Crews fuel an unmanned aircraft from its right side. The fittings for this sit together in one removable part over an opening in the plastic skin.

- Opening: 96 mm high, 26 mm wide, in a 2 mm skin that stands nearly upright and curves gently. Heights below are from its centre.
- Fuel cock at +31 mm and self-sealing filler at 0: each has a 12 mm threaded neck and an 18 mm flange. The cock's lever is 22 mm long.
- Vent hose at −31 mm, in a rubber grommet with a 9 mm groove for a 2 mm wall.
- Two self-locking M4 nuts are bonded behind 4.5 mm holes in the skin, at +59 and −61 mm.
- Petrol cracks the skin's plastic. Spills must not run down it.
- The part comes off from outside with a hand tool, its hoses still attached.
- Nothing may reach more than 26 mm aft of the opening's centre, where the engine cowl begins.
- 40 aircraft a year.

The part must follow a curved skin and carry a raised edge, and 40 a year don't pay for a mould. Sintered PA12 gives the shape without a tool and withstands petrol.

A 2 mm plate, 142 × 46 mm, lies on the skin and laps the opening by 10 mm on each side. Its rear edge is 23 mm from the centre, clear of the cowl. Two 4.5 mm holes for M4 screws lie 120 mm apart, above and below the opening, so the whole set comes away at once.

The holes for cock and filler are 12.2 mm, that for the grommet 9 mm. The plate's 2 mm matches the grommet's groove.

A 1.5 mm rim, 98 × 40 mm, surrounds all three fittings and leaves 37 mm inside for the lever. It catches spills. At its foot it stands out 10 mm further as a lip, from which petrol drips clear of the skin.

The part in FreeCAD (millimetres):

```python
"""Fuel panel. Carries cock, filler and vent, and comes out with their hoses. Its rim keeps spills off the skin, and its lip sheds them clear.

x runs left from the aircraft's middle plane, y aft from its nose tip, z up from the floor. The opening's centre lies at x = -170, y = 1511, z = 512.
The pod is the aircraft's body, whose skin the panel follows."""

import math
import FreeCAD as App
import Part
from FreeCAD import Vector

BOND = 0.12  # gap between the skin and the plate, which is screwed on without glue
POD_ROWS = [
    (3, 8, 413, 421, 429, 2, 2), (20, 23, 400, 422, 445, 2, 2), (80, 53, 376, 424, 477, 2.1, 2.3), (180, 88, 353, 429, 518, 2.2, 2.6),
    (330, 118, 338, 436, 566, 2.3, 3), (550, 142, 333, 446, 624, 2.3, 3.3), (800, 158, 338, 456, 678, 2.3, 3.6),
    (1050, 167, 347, 466, 714, 2.3, 3.9), (1300, 171, 356, 484, 725, 2.3, 4), (1450, 171, 371, 508, 718, 2.4, 3.8),
    (1560, 168, 402, 540, 707, 2.7, 3.4), (1650, 156, 456, 584, 695, 3.1, 3.1), (1705, 133, 516, 612, 686, 3.2, 2.8),
    (1740, 104, 568, 627, 678, 2.9, 2.6)]
POD_WALL = 2
POD_DRAFT = 3
FUEL_Y = 1511
COCK_AT, FILLER_AT, VENT_AT, FUEL_SCREWS = (FUEL_Y, 543), (FUEL_Y, 512), (FUEL_Y, 481), [(FUEL_Y, 451), (FUEL_Y, 571)]
FUEL_RIM = (463, 561, 40, 14)
FUEL_PANEL = (440, 582, 46, 12)
RIM_WALL, RIM_X, LIP_X = 1.5, 177, 187
FILLER_D = 12
GROMMET = (6, 9, 13, POD_WALL)
Y = Vector(0, 1, 0)


def steps(a, b, count):
    return [a + (b - a) * k / (count - 1) for k in range(count)]


def faired(rows, station):
    """The row at any station, on smooth curves through the given rows."""
    def slope(j, i):
        m = max(1, min(len(rows) - 2, j))
        a, b, c = rows[m - 1:m + 2]
        p, q = (b[i] - a[i]) / (b[0] - a[0]), (c[i] - b[i]) / (c[0] - b[0])
        return p + (q - p) * (2 * rows[j][0] - a[0] - b[0]) / (c[0] - a[0])

    k = max(0, min(len(rows) - 2, sum(r[0] <= station for r in rows) - 1))
    a, b = rows[k], rows[k + 1]
    h = b[0] - a[0]
    t = (station - a[0]) / h
    return [a[i] + t * t * (3 - 2 * t) * (b[i] - a[i]) + t * (1 - t) * h * ((1 - t) * slope(k, i) - t * slope(k + 1, i)) for i in range(1, len(a))]


def where(rising, low=0.0, high=1.0):
    """Where a rising function passes zero."""
    for _ in range(24):
        middle = (low + high) / 2
        low, high = (middle, high) if rising(middle) < 0 else (low, middle)
    return middle


def spline(points):
    curve = Part.BSplineCurve()
    curve.interpolate(Points=points, Parameters=[float(k) for k in range(len(points))])
    return curve.toShape()


def bores(holes):
    """Drilled holes, each given by its start, direction, diameter and depth."""
    return [Part.makeCylinder(d / 2, depth, start, way) for start, way, d, depth in holes]


def normal(surface, station, v):
    along = surface(station + 0.5, v) - surface(station - 0.5, v)
    return along.cross(surface(station, min(v + 1e-3, 1)) - surface(station, max(v - 1e-3, 0))).normalize()


def sunk(surface, station, v, depth, axis):
    """The point of a section, square to the axis, that lies depth under the surface."""
    n = normal(surface, station, v)
    flat = n - axis * n.dot(axis)
    return surface(station, v) + flat * (depth / flat.dot(flat))


def pod_row(y):
    return faired([(math.sqrt(r[0]), *r[1:]) for r in POD_ROWS], math.sqrt(y))


def pod_surface(y, v):
    """The left side of the pod, from the crown (v = 0) to the keel (v = 1)."""
    half, keel, mid, crown, above, below = pod_row(y)
    c, s = math.sin(v * math.pi), math.cos(v * math.pi)
    n, high = (above, crown - mid) if s > 0 else (below, mid - keel)
    r = (abs(c) ** n + abs(s) ** n) ** (-1 / n)
    return Vector(half * r * c, y, mid + (high - half * r * c * math.tan(math.radians(POD_DRAFT))) * r * s)


def pod_line(y, depth):
    points = [sunk(pod_surface, y, v, depth, Y) for v in steps(0, 1, 25)]
    return [Vector(0, y, points[0].z), *points[1:-1], Vector(0, y, points[-1].z)]


def pod_spot(y, z, side=1):
    """A point on the pod's side, and the way out there."""
    v = where(lambda v: z - pod_surface(y, v).z)
    return [Vector(side * p.x, p.y, p.z) for p in (pod_surface(y, v), normal(pod_surface, y, v) * -1)]


def across(points):
    return [Vector(-p.x, p.y, p.z) for p in points]


def pod_stations(front, rear):
    """Sections stand closer at the nose and at the tail, where the pod curves most."""
    bend = lambda y: math.sqrt(y) + (max(y - 1100, 0) / 150) ** 2
    count = max(7, round(bend(rear) - bend(front)))
    return [front, *(where(lambda y: bend(y) - b, front, rear) for b in steps(bend(front), bend(rear), count)[1:-1]), rear]


def pod_body(depth, front, rear):
    """A length of the whole pod, depth under its skin."""
    lines = [pod_line(y, depth) for y in pod_stations(front, rear)]
    sections = [Part.Wire([spline(line), spline(across(line)[::-1])]) for line in lines]
    return Part.makeLoft(sections, True, False, False, 8)


def window(low, high, width, radius):
    """A block with rounded corners, from the middle plane out to the lip."""
    block = Part.makeBox(LIP_X, width, high - low, Vector(-LIP_X, FUEL_Y - width / 2, low))
    return block.makeFillet(radius, [e for e in block.Edges if e.BoundBox.XLength > 1])


low, high, width, radius = FUEL_RIM
fittings = [(COCK_AT, FILLER_D + 0.2), (FILLER_AT, FILLER_D + 0.2), (VENT_AT, GROMMET[1]), *[(at, 4.5) for at in FUEL_SCREWS]]

rim = window(*FUEL_RIM)
rim = rim.cut(window(low + RIM_WALL, high - RIM_WALL, width - 2 * RIM_WALL, radius - RIM_WALL))
rim = rim.cut(Part.makeBox(LIP_X - RIM_X, 2 * width, high - low - 8, Vector(-LIP_X, FUEL_Y - width, low + 8)))

panel = window(*FUEL_PANEL)
panel = panel.common(pod_body(-BOND - POD_WALL, FUEL_Y - width, FUEL_Y + width))
panel = panel.fuse(rim).removeSplitter()
panel = panel.cut(pod_body(-BOND, FUEL_Y - width, FUEL_Y + width))
panel = panel.cut(bores([(point + out * 4, out * -1, d, 6) for at, d in fittings for point, out in [pod_spot(*at, -1)]]))

result = panel.removeSplitter()
Part.show(result)
```
